Close the open side of a latch case, with x from the spindle at the 60 mm backset (positive into the door) and z from the latch's middle. The case's walls end at z = 4. Two tangs, 2.4 x 1 mm, rise at x = 20.6, 22 mm apart, to be staked over you. The whole latch passes a 25.4 mm bore and ends within 27 mm of the spindle.

The bolt's spring, 4.4 mm inside, lies at z = 4.5 and pushes on you at x = -35 with 8 N; the floor of the bolt's pocket comes back to x = -47.2. A tube of 20.4 mm bore ends at x = -27, with dents from x = -38, 8.8 mm out, 39 degrees off the z direction. A cam hub of 14.3 mm stands at x = 0 or 10, its ears swinging out below z = 2.0. Moving teeth, 10.85 mm off centre, reach z = 3.05 and need backing outside. Posts of 7.4 mm pass at x = -19, -9 and 19. A backset slide, 0.8 mm thick and 20.7 mm wide, lies under you from z = 3.15 to 3.95 and shifts 10 mm along x with the cam. 200,000 a year.

The cover is mostly a flat plate with a few bent edges, so 1 mm DC01 from a progressive die, tumbled and zinc plated, does it.

At the front it narrows to a finger, 3.6 mm wide and 11 mm long, that enters the spring and keeps it straight. The spring pushes on the step behind the finger at x = -35. The finger's tip stays 1.2 mm short of the pocket's floor when the bolt is fully in.

Beside the finger, two lugs bend outward and catch on the tube's dents, and the edges behind them butt on the tube's end. From x = -9.5 to 16.8 both long edges turn in as lips that reach down to z = 2.25. They overlap the teeth's tips by 0.8 mm and clear the ears by 0.25 mm.

A slot 14.5 mm wide guides the cam's hub at both places. Notches 2.5 mm wide take the tangs.

The part in CadQuery (millimetres):

```python
"""Case cover. Its lips back the tips of the retractor's teeth and guide the backset slide.

Here z is 0 at the outer face, which is z = 5 in the brief, and runs the other way, into the latch.
"""

import cadquery as cq

SHORT_BACKSET, BACKSET_STEP = 60, 10
POST_X = 19
BARREL_END = 33
DENT_Z = 22
CASE_T, CASE_H, CASE_GAP, CASE_END, BEND_R = 1, 24, 8, 25, 0.6
CASE_EDGE = CASE_H / 2 - CASE_T - BEND_R  # where the lips begin to bend
CASE_SHOULDER = BARREL_END - SHORT_BACKSET
CASE_LUG_X = DENT_Z - SHORT_BACKSET
CASE_LUG_IN, CASE_LUG_OUT, CASE_LUG_H, CASE_LUG_LOW = 4, 7.4, 5, 2.8
LIP_FROM, LIP_TO, RELIEF_W, RELIEF_DEEP = -9.5, 16.8, 1.2, 0.6
TAIL_FROM, TAIL_TO, TAIL_H, TAIL_END_H = LIP_TO + RELIEF_W, 23.2, 23, 14  # set in, so that the staked tangs pass the 25.4 edge bore
TAIL_EDGE = TAIL_H / 2 - CASE_T - BEND_R
TANG_X = (TAIL_FROM + TAIL_TO) / 2
TANG_W = 2.4
POST_HOLE_D = 7.6
SEAT_X, FINGER_W, FINGER_L = -35, 3.6, 11
SLOT_PLAY = 0.25
RETRACTOR_Z = 0.05 - CASE_GAP / 2
RAIL_H = 3
CAM_HUB_D = 14.3
CAM_SEAT_D = CAM_HUB_D + 0.2
CAM_EAR_T, CAM_EAR_Z = 2.7, RETRACTOR_Z + RAIL_H + SLOT_PLAY
COVER_LIP = CASE_GAP / 2 - CAM_EAR_Z - CAM_EAR_T - SLOT_PLAY


def mirrored(half):
    """The corners (x, y, radius) of a whole outline, from those on the +y side."""
    return half + [(x, -y, r) for x, y, r in reversed(half) if y]


def plate(corners, t):
    """A plate from corners (x, y, radius)."""
    body = cq.Workplane("XY").polyline([(x, y) for x, y, _ in corners]).close().extrude(t)
    for x, y, r in corners:
        if r:
            body = body.edges(cq.selectors.NearestToPointSelector((x, y, t / 2))).fillet(r)
    return body


def flange(workplane, t, r, height):
    """Section of a flange that leaves a sheet's edge at the origin toward +x and bends up to a height."""
    outer = r + t - 0.01
    return (
        workplane.moveTo(0, 0)
        .lineTo(r + t - outer, 0)
        .tangentArcPoint((r + t, outer), relative=False)
        .lineTo(r + t, height)
        .lineTo(r, height)
        .lineTo(r, t + r)
        .tangentArcPoint((0, t), relative=False)
        .close()
    )


def flanges(t, start, end, edge, height):
    """A flange on both long edges of a sheet that lies on z = 0."""
    section = flange(cq.Workplane("YZ", origin=(start, edge, 0)), t, BEND_R, height)
    return section.extrude(end - start).mirror("XZ", union=True)


def case_side(corners):
    """A side of the case: its plate, the slot that bears the cam at both backsets, and the two lugs that the barrel's dents hold."""
    root = (CASE_LUG_X + BEND_R, 0, CASE_T)
    side = (
        plate(mirrored(corners), CASE_T)
        .pushPoints([(-POST_X, 0), (BACKSET_STEP - POST_X, 0), (POST_X, 0)])
        .circle(POST_HOLE_D / 2)
        .cutThruAll()
        .pushPoints([(BACKSET_STEP / 2, 0)])
        .slot2D(BACKSET_STEP + CAM_SEAT_D, CAM_SEAT_D)
        .cutThruAll()
    )
    bend = flange(
        cq.Workplane(cq.Plane(origin=root, xDir=(-1, 0, 0), normal=(0, -1, 0))), CASE_T, BEND_R, CASE_LUG_H
    ).extrude(CASE_LUG_OUT, both=True)
    lug = (
        cq.Workplane(cq.Plane(origin=root, xDir=(0, 1, 0), normal=(-1, 0, 0)))
        .polyline([(CASE_LUG_IN, 0), (CASE_LUG_OUT, 0), (CASE_LUG_OUT, CASE_LUG_LOW), (CASE_LUG_IN + 0.5, CASE_LUG_H), (CASE_LUG_IN, CASE_LUG_H)])
        .close()
        .extrude(2 * CASE_T)
        .intersect(bend)
    )
    return side.union(lug).union(lug.mirror("XZ"))


def lug_roots():
    root = CASE_LUG_X + BEND_R
    return [(SEAT_X, CASE_LUG_IN, 0.5), (root, CASE_LUG_IN, 0), (root, CASE_LUG_OUT, 0), (CASE_SHOULDER, CASE_LUG_OUT, 0)]


def relief(start, before, after):
    """Corners of a notch beside a bend, between edges at two heights."""
    floor = TAIL_EDGE - RELIEF_DEEP
    return [(start, before, 0), (start, floor, 0.5), (start + RELIEF_W, floor, 0.5), (start + RELIEF_W, after, 0)]


def tail_end(height):
    """Corners of the rear end, cut back to clear the 54 cross bore."""
    return [(TAIL_TO, height, 0), (CASE_END, TAIL_END_H / 2, 2)]


def cover_front():
    """Corners of the finger that carries the bolt spring."""
    return [(SEAT_X - FINGER_L, FINGER_W / 2, 1.5), (SEAT_X, FINGER_W / 2, 0)]


def cover_edge(lip):
    """Corners of the long edge, with the lip at that height and a notch for the tang."""
    top, floor, half = TAIL_H / 2, TAIL_H / 2 - CASE_T - 0.05, TANG_W / 2 + 0.05
    notch = [(TANG_X - half, top, 0), (TANG_X - half, floor, 0), (TANG_X + half, floor, 0), (TANG_X + half, top, 0)]
    return [(CASE_SHOULDER, top, 0.5), *relief(LIP_FROM - RELIEF_W, top, lip), *relief(LIP_TO, lip, top), *notch, *tail_end(top)]


cover = case_side(cover_front() + lug_roots() + cover_edge(CASE_EDGE))
cover = cover.union(flanges(CASE_T, LIP_FROM, LIP_TO, CASE_EDGE, CASE_T + COVER_LIP))

result = cover
```
